- The hub carries the soft tyre of a floor robot's drive wheel and takes its torque from the gearbox shaft.
- Datum: the outer face of the shaft's ball bearing; distances count away from the gearbox.
- Shaft: hexagon, 6.8 mm across flats, 5.1 mm long, with a pilot hole for a 2.9 mm screw in its end.
- Bearing: the inner ring is 8 mm inside and about 10.5 mm outside; nothing may touch the outer ring.
- Bearing boss: 20.2 mm across, reaching back 9.5 mm to the gearbox plate.
- Tyre: 71 mm outside, 18 mm wide, its middle at +1 mm. It needs about 6 mm of thickness and must not creep round or off.
- Loads: 62 N radial, 0.8 N m at stall, 81 rpm.
- Quantity: 60,000 a year.

The tyre's 71 mm less 6 mm of rubber all round leaves a rim of 59 mm. I make the hub of ABS, injection moulded, with a rim and web 2 mm thick.

The web lies toward the free side, so the rim reaches back over the bearing boss and the tyre's middle stays 1 mm from the bearing's face. Six ribs, 3 mm high, stiffen the web.

A hexagonal socket, 6.95 mm across flats, carries the torque. Over 5.1 mm of length, 0.8 N m presses its flats with about 14 MPa on average. The socket is 5.7 mm deep, so the shaft never bottoms. The screw through the web therefore clamps the 10.2 mm nose against the bearing's inner ring, and only that ring.

Round the rim runs a ridge 2 mm wide and 1 mm high. It keeps the tyre from sliding off, and six notches in it keep it from turning. The mould's parting line and gate are on this ridge, where the tyre hides them.

The model, in CadQuery:

```python
"""Wheel hub."""

import math

import cadquery as cq

DRAFT = 0.6
WALL = 2
CLEAR = 3.2
CORNER = 1  # radius between walls, inside
WHEEL_WIDTH = 18
TRACK = 218
HUB_D = 59
ARM_Y = 119.5
WHEEL_MID = TRACK / 2 - ARM_Y
BEARING_AT = -9.5


def make_wheel_hub():
    """z = 0 is the tyre's middle; z points toward the gearbox, against the brief's count, and the bearing's face is at z = 1.
    The hexagon carries the torque, the screw only clamps the hub to the bearing."""
    half, r, web, nose = WHEEL_WIDTH / 2, HUB_D / 2, -4.7, BEARING_AT - WHEEL_MID
    hub = (
        cq.Workplane("XZ")
        .polyline([
            (r - 0.1, -half), (r, -1), (r + 1, -1), (r + 1, 1), (r, 1), (r - 0.1, half), (r - 2, half), (r - 2.2, web),
            (5.2, web), (5.1, nose), (0, nose), (0, web - WALL), (r - 2.1, web - WALL), (r - 2, -half),
        ])
        .close()
        .revolve(360, (0, 0), (0, 1))
        .edges(cq.selectors.BoxSelector((-1, -1, web - WALL - 0.1), (1, 1, web + 0.1)))
        .fillet(CORNER)
    )

    # notches in the ridge key the tyre
    notches = cq.Workplane("XY", origin=(0, 0, -1)).polarArray(r + 1, 0, 360, 6).rect(2, 6).extrude(2)
    ribs = (
        cq.Workplane("XY", origin=(0, 0, web))
        .polarArray((4.9 + r - 1) / 2, 0, 360, 6)
        .rect(r - 1 - 4.9, 1.2)
        .extrude(3)
    )
    hexagon = (
        cq.Workplane(cq.Plane(origin=(0, 0, nose), xDir=(1, 0, 0), normal=(0, 0, -1)))
        .polygon(6, 6.95 / math.cos(math.pi / 6))
        .extrude(nose - web, taper=DRAFT)
    )
    screw = cq.Workplane("XY", origin=(0, 0, web - WALL)).circle(CLEAR / 2).extrude(WALL)

    return hub.cut(notches).union(ribs).cut(hexagon).cut(screw)


result = make_wheel_hub()
```
